One layer of the stator in a ten-pole servo motor; 176 of them make a pack 88 mm long. We need 1.76 million a year.

What it must suit:
- an aluminium frame bored 92, shrunk on with 0.1 interference;
- a rotor 52.0 across, turning at up to 6000 rpm (500 Hz);
- twelve coils, each wound round one tooth by a needle 2.2 wide, over slot liners 0.25 thick that also line both sides of the slot's mouth;
- an insulating cap on each tooth's end, located by a 1.5 stud that lies 42 from the axis behind the tooth;
- a 5 mm pin in the frame, which reaches 1.6 into the pack and stops it turning under 26.5 N m.

The pack has to be handled as one piece before winding.

At 500 Hz the core must be thin, insulated sheet, so this is 0.5 mm M400-50A from a progressive die. One closed ring per layer keeps the bore round and avoids joining twelve segments.

The outside is 92.1 for the shrink fit. The 53 bore leaves 0.5 of air to the rotor. Teeth are 8.5 wide. Each tooth's flux splits in two behind it, so the yoke needs about 4.25; between the teeth it has at least 4.3, at the slots' corners. The mouth is 3 wide: two liners leave 2.5 for the 2.2 needle.

Six half-sheared pegs, 2.5 across and 0.25 high, sit in every second tooth. Each presses into the pit of the sheet punched before it with 0.02 interference, so the sheets leave the die joined. If every sheet had pegs, though, the first of a pack would lock into the last of the pack before, and nothing would part the two. So the first sheet of every 176 has six 2.48 holes right through, in place of its pegs and pits; they still grip the next sheet's pegs. The die has six punches for them that work only on every 176th stroke. The program builds this sheet as `first_sheet`, and the other 175 as `result`.

The pin's notch, 5.1 by 1.8, lies behind a tooth, where the flux parts and the yoke can spare it. Twelve 1.6 holes take the caps' studs.

CAD program (FreeCAD, mm):

```python
"""Stator lamination."""

import math

import FreeCAD as App
import Part
from FreeCAD import Vector

STATOR_FIT = 0.1
SHEET = 0.5
INTERLOCK = (2.5, 0.25)
INTERLOCK_FIT = 0.02
STATOR_LOCKS = (36, 6)
SLOTS, STATOR_D, STATOR_BORE, TOOTH_W, YOKE_Y, SHOE_Y, SLOT_MOUTH = 12, 92, 53, 8.5, 40.3, 28.4, 3
STATOR_NOTCH = (5.1, 1.8)
STUD_Y = 42
STUD_D = 1.6
ORIGIN = Vector(0, 0, 0)
Z = Vector(0, 0, 1)


def tan(degrees):
    return math.tan(math.radians(degrees))


def polar(radius, degrees):
    return Vector(radius * math.cos(math.radians(degrees)), radius * math.sin(math.radians(degrees)), 0)


def box_corners(u, v):
    return [Vector(u[0], v[0], 0), Vector(u[1], v[0], 0), Vector(u[1], v[1], 0), Vector(u[0], v[1], 0)]


def about(middle, size):
    return middle - size / 2, middle + size / 2


def turned(x, y, degrees):
    return App.Rotation(Z, degrees).multVec(Vector(x, y, 0))


def prism(points):
    return Part.Face(Part.makePolygon(points + points[:1])).extrude(Z * SHEET)


def stator_slot():
    """The slot on the +X side of the tooth that stands on +Y."""
    half = 180 / SLOTS
    side = [Vector(TOOTH_W / 2, YOKE_Y, 0), Vector(TOOTH_W / 2, SHOE_Y, 0)]
    side += [turned(-SLOT_MOUTH / 2, r, -half) for r in (STATOR_BORE / 2 + 1, STATOR_BORE / 2 - 1)]
    other = [turned(-p.x, p.y, -2 * half) for p in reversed(side)]
    return [Vector(YOKE_Y * tan(half), YOKE_Y, 0), *side, *other]


def stator_notch():
    """For the pin, behind the top tooth."""
    return box_corners(about(0, STATOR_NOTCH[0]), (STATOR_D / 2 - STATOR_NOTCH[1], STATOR_D / 2 + 0.4))


def interlocks(radius, count, first):
    return [polar(radius, first + k * 360 / count) for k in range(count)]


STATOR_PEGS = interlocks(*STATOR_LOCKS, 90)
STUD_HOLES = interlocks(STUD_Y, SLOTS, 90)


def interlocked(section, pegs):
    """A lamination whose pegs are pressed into the pits of the one punched before, so that a stack is one pack. The first has holes instead, which part the packs."""
    size, high = INTERLOCK
    pits = [Part.makeCylinder((size - INTERLOCK_FIT) / 2, high, p) for p in pegs]
    studs = [Part.makeCylinder(size / 2, high, p + Z * SHEET) for p in pegs]
    return section.cut(pits).fuse(studs).removeSplitter()


# the seams of the round faces lie in the notch and in a slot
disc = Part.makeCylinder((STATOR_D + STATOR_FIT) / 2, SHEET).rotated(ORIGIN, Z, 90)
bore = Part.makeCylinder(STATOR_BORE / 2, SHEET).rotated(ORIGIN, Z, 180 / SLOTS)
slot = prism(stator_slot())
cuts = [slot.rotated(ORIGIN, Z, k * 360 / SLOTS) for k in range(SLOTS)]
cuts.append(prism(stator_notch()))
cuts += [Part.makeCylinder(STUD_D / 2, SHEET, p) for p in STUD_HOLES]
section = disc.cut(bore).cut(cuts)

result = interlocked(section, STATOR_PEGS)  # the other 175
Part.show(result)
```
